Design the shaft that carries a rack pinion on a hollow-shaft gearbox. Measure from the gearbox's mounting face. The hollow output has a 25 mm bore and ends 118 mm behind that face; its last 18 mm stand free of the casing as a hub 40 mm across. The pinion also has a 25 mm bore. It occupies 21 to 63 mm in front of the face, with its teeth from 21 to 45 mm and an 18 mm hub of 40 mm diameter beyond them. The rack pushes with up to 1,500 N at 42 mm radius, in both directions, with frequent reversals. Yearly need: 36.

The peak torque is 1,500 × 0.042 = 63 Nm, and it reverses, so I want no key that can work loose. Each end gets an 8 mm cross pin through the middle of its hub, 109 mm behind the face and 54 mm in front. A pin is sheared in two planes at 12.5 mm radius: 63 / 0.025 = 2,520 N on 50 mm², or 50 MPa.

The shaft is then plain ground C45 bar, 25 mm in diameter and 181 mm long, ending flush with both hubs. The tooth force bends it at the gearbox face by about 1,600 N × 33 mm, which is 34 MPa.

Sawing gives the length, and the two holes are drilled and reamed. The pins are a push fit in the shaft and tight in the hubs, where a block can back the wall during pressing. Blackening is enough indoors.

The model, in OpenSCAD:

```openscad
// Short pinion shaft.

$fn = 96;

PINION_HUB = 18;
SHAFT_D = 25;
SHAFT_TAIL = 118;
CROSS_PIN = 8;
SHAFT_REACH = 63;  // gearbox face to the end of the pinion's hub
eps = 0.01;

difference() {
    translate([0, 0, -SHAFT_TAIL])
        cylinder(d = SHAFT_D, h = SHAFT_TAIL + SHAFT_REACH);

    for (z = [PINION_HUB / 2 - SHAFT_TAIL, SHAFT_REACH - PINION_HUB / 2])
        translate([0, 0, z])
            rotate([90, 0, 0])
                cylinder(d = CROSS_PIN, h = SHAFT_D + 2 * eps, center = true);
}
```
